Three of these guide a lid lock's lever, a 2 mm stainless sheet that swings 15° with its rear face 2 mm in front of a steel plate. Each sits on an M3 stud that stands out of the plate and is clamped there by a nut over a washer 12 mm across; one fills the lever's 5 mm pivot hole and takes up to 150 N sideways, while the lever's edges run past or stop against the other two. The lock is greased and must move on a spring of a few newtons, and 6,000 bushes are needed a year.

The nut has to be tight while the lever stays free, so the bush takes the clamping and the lever runs on it. Brass C360 turns fast, and it runs well against stainless steel, which would gall on its own kind.

The foot is 12 mm across and 1.9 mm high, and the journal above it is 2.2 mm long. Between foot and washer the 2 mm lever therefore has 0.2 mm of play, 0.1 mm on each side. Both faces are broad enough to keep the lever from tipping.

The journal is 4.94 mm across, 0.06 mm under the pivot hole: room for grease without much wobble. At 150 N it bears 150/(4.94 x 2) = 15 MPa. A 3.2 mm bore slips over the stud. One shape serves all three places, turned and parted off in one set-up.

The part in CadQuery (millimetres):

```python
"""Catch bush."""

import cadquery as cq

BUSH_D, BUSH_H, JOURNAL_D, JOURNAL_H = 12, 1.9, 5, 2.2

BUSH_BORE, JOURNAL_PLAY = 3.2, 0.06

r, top = (JOURNAL_D - JOURNAL_PLAY) / 2, BUSH_H + JOURNAL_H

result = (
    cq.Workplane("XY")
    .circle(BUSH_D / 2)
    .circle(BUSH_BORE / 2)
    .extrude(BUSH_H)
    .union(cq.Workplane("XY").circle(r).circle(BUSH_BORE / 2).extrude(top))
)
```
